Two posts per machine push a patient's calf frame to and fro. Please design the post; the yearly need is 4,000.

The datum is the pivot at its lower end, where it swings on an 8 mm pin. The pin runs in two flanged bushes, one from each side, with bodies 10 mm across and 2 mm long. At the top it meets the underside of a 25 mm square rail, 198.5 mm above the pivot. A stiffener holds the joint from 161 mm upward.

A moving carriage drives the pivot with up to 320 N fore and aft, and the leg adds about 90 N downward. The post leans by up to 45°, with a long thigh and a short calf. The fixed base rail's top is 36 mm below the pivot, and a finger needs 25 mm between the two at every lean.

Bending sets the section: 320 N x 161 mm is 52 N m at the stiffener's edge. A 25 x 25 x 2 tube in 6063-T6 sees about 41 MPa there, which is acceptable even where welding has softened it. It also matches the rail's width, and its 2 mm walls suit the bushes' bodies. The 10 mm seats are reamed in line after welding, so distortion doesn't tilt the pin.

The lower end is shaped by the finger gap. Cut square 10 mm below the pivot, its corner would swing down at 45° and leave only about 20 mm. So the foot is milled to a 12.5 mm radius centred 2.5 mm above the pivot. The gap is then 26 mm upright and 36 + 2.5 x cos 45° - 12.5 = 25.27 mm at 45°. A foot 0.5 mm longer would leave 24.9 mm there, which is 0.1 mm short. Powder coats of up to 0.1 mm each on post and rail still leave just over 25 mm. There is still 5 mm of metal below the bush seat.

The model, in OpenSCAD:

```openscad
// Upright. The carriage pivot is the y axis.

$fn = 96;

TUBE = 25;
TUBE_WALL = 2;
TUBE_R = 2;
CALF_RISE = 28;
UPRIGHT_DROP = 183;
UPRIGHT_END = 10;  // its foot is short and round, to leave a finger 25 above the base rail at every lean up to 45 degrees, coats included
BUSH_D = 10;

UPRIGHT_TOP = UPRIGHT_DROP + CALF_RISE - TUBE / 2;

module tube_section(w, h, wall) {
    difference() {
        offset(r = TUBE_R)
            offset(delta = -TUBE_R)
                square([w, h], center = true);
        if (wall < TUBE_R)
            offset(r = TUBE_R - wall)
                offset(delta = wall - TUBE_R)
                    square([w - 2 * wall, h - 2 * wall], center = true);
        else
            square([w - 2 * wall, h - 2 * wall], center = true);
    }
}

// All that lies below and outside the round foot.
module foot_cutter() {
    translate([0, 0, TUBE / 2 - UPRIGHT_END])
        rotate([90, 0, 0])
            linear_extrude(height = 2 * TUBE, center = true)
                difference() {
                    translate([-TUBE, -TUBE])
                        square([2 * TUBE, TUBE]);
                    circle(d = TUBE);
                }
}

difference() {
    translate([0, 0, -UPRIGHT_END])
        linear_extrude(height = UPRIGHT_TOP + UPRIGHT_END)
            tube_section(TUBE, TUBE, TUBE_WALL);
    foot_cutter();
    rotate([90, 0, 0])
        cylinder(d = BUSH_D, h = 2 * TUBE, center = true);
}
```
